- Rotating half of the outer seal on a jaw crusher's main bearing. Old grease creeps out through it and keeps stone dust from coming in. Nothing may rub, at 221 rpm.
- Datum: the face of a shim ring on the shaft, against which the part is clamped. A locknut presses on its other end at 54.2 mm. Shaft diameter: 350 mm.
- Fixed cover: bore 462 mm, outer face at 24.2 mm. That face has two ring grooves, 14 mm wide and 15 mm deep, at mean diameters of 500 and 560 mm.
- On one side of the machine, the shaft can shift by 2.5 mm either way against the cover.
- On the other side, an inductive speed sensor, range 4 mm, looks inward at 38.2 mm. Its face is 307 mm from the axis, and it needs two pulses a turn.
- Fitters pull the part off to reach the bearing.
- Quantity: 48 a year.

Two tongues, 10 mm wide, run in the cover's two grooves. Dust would have to turn back and forth through a path full of grease. Each tongue has 2 mm on either side and 4 mm at its tip, and the flange stands 4 mm off the cover. If the shaft shifts by 2.5 mm, 1.5 mm is still left.

The hub is 460 mm in diameter and clears the cover's bore by 1 mm all round. It also carries the locknut's force straight through to the shim ring.

The flange is 26 mm thick and 610 mm in diameter, so its rim passes the sensor at 2 mm. Two holes in the rim, opposite each other, give the two pulses. They are 12 mm deep, far beyond the sensor's range. Two M16 threads in the outer face take a puller.

Every feature but these holes is round, so the part is turned all over from a rolled ring of C45, then painted. The bore, both clamped faces and the threads stay bare: the bore has only 0.05 mm of play all round on the shaft, and paint under the locknut's force would creep and slacken it.

The model, in build123d:

```python
"""Frame labyrinth."""

import math
from build123d import *

JOURNAL_D = 350
SEAL_D = 460
SLEEVE_END = 795
SLEEVE_SHIM = (351, 430, 5.8)
LABYRINTH_Y = SLEEVE_END + SLEEVE_SHIM[2]
LOCKNUT_Y = 855
HOUSING_END = 790
COVER_T = 35
COVER_GROOVE = 15
TONGUES = (250, 280)
LABYRINTH_R = 305
LABYRINTH_WEB = 26
PULLER_CIRCLE = 435
SENSOR_UP = 14
PULSE_HOLE = (15, 12)
SIDES = (-1, 1)
X, Y, Z = Vector(1, 0, 0), Vector(0, 1, 0), Vector(0, 0, 1)
CUT = Mode.SUBTRACT
STANDING = (Align.CENTER, Align.CENTER, Align.MIN)
METRIC = {4: (0.7, 7, 2.8, 3.2), 6: (1, 10, 4, 5.2), 8: (1.25, 13, 5.3, 6.8), 10: (1.5, 16, 6.4, 8.4), 12: (1.75, 18, 7.5, 10.8), 16: (2, 24, 10, 14.8),
          20: (2.5, 30, 12.5, 18), 24: (3, 36, 15, 21.5), 30: (3.5, 46, 18.7, 25.6), 36: (4, 55, 22.5, 31), 42: (4.5, 65, 26, 34),
          48: (5, 75, 30, 38), 56: (5.5, 85, 35, 45), 64: (6, 95, 40, 51), 80: (6, 115, 50, 64)}


def swung(point, angle, origin=(0, 0)):
    """A point (x, y) turned from x toward y, then counted from origin."""
    c, s = math.cos(math.radians(angle)), math.sin(math.radians(angle))
    return (origin[0] + point[0] * c - point[1] * s, origin[1] + point[0] * s + point[1] * c)


def facing(point, way):
    """The place of a round part whose z points that way."""
    way = Vector(way)
    return Plane(point, x_dir=Z.cross(way) if way.Y else Y, z_dir=way).location


def outline(*corners, r=0):
    """A closed sketch through corners (x, y) or (x, y, radius); r rounds those that name no radius."""
    with BuildSketch(mode=Mode.PRIVATE) as flat:
        Polygon(*[corner[:2] for corner in corners], align=None)
        for corner in corners:
            if radius := corner[2] if len(corner) > 2 else r:
                fillet(flat.vertices().sort_by_distance((*corner[:2], 0))[0], radius)
    return flat.sketch


def turned(*corners, mode=Mode.ADD):
    """Revolves a half section of (radius, z) about z."""
    revolve(Plane.XZ * outline(*corners), Axis.Z, mode=mode)


def boss(points, way, d, length, mode=Mode.ADD):
    with Locations(*[facing(point, way) for point in points]):
        Cylinder(d / 2, length, align=STANDING, mode=mode)


def drill(points, way, d, depth):
    boss(points, way, d, depth, CUT)


def tap(points, way, d, depth):
    """A blind thread, with its core drilled three pitches deeper."""
    drill(points, way, d, depth)
    drill(points, way, d - METRIC[d][0], depth + 3 * METRIC[d][0])


def ring(count, circle, z, start=0):
    return [(*swung((circle / 2, 0), start + k * 360 / count), z) for k in range(count)]


def labyrinth_teeth(half, face, end):
    """Corners (radius, z) of the tongues or grooves that run from a face, from the axis outward."""
    return [p for r in TONGUES for p in ((r - half, face), (r - half, end), (r + half, end), (r + half, face))]


def labyrinth(shaft, long):
    bore, web = shaft / 2 + 0.05, long - LABYRINTH_WEB
    with BuildPart() as seal:
        turned((bore, 2), (bore + 2, 0), (SEAL_D / 2, 0), (SEAL_D / 2, web), *labyrinth_teeth(5, web, web - COVER_GROOVE), (LABYRINTH_R, web), (LABYRINTH_R, long - 5),
               (LABYRINTH_R - 5, long), (bore, long))
        tap(ring(2, PULLER_CIRCLE, long, 90), -Z, 16, 24)  # for a puller
    return seal.part


def pulse_holes():
    """Place, way, diameter and depth of the two holes that the speed sensor counts."""
    return [([(s * LABYRINTH_R, 0, HOUSING_END + COVER_T + SENSOR_UP - LABYRINTH_Y)], -s * X, *PULSE_HOLE) for s in SIDES]


with BuildPart() as seal:
    add(labyrinth(JOURNAL_D, LOCKNUT_Y - LABYRINTH_Y))
    for hole in pulse_holes():
        drill(*hole)

result = seal.part
```
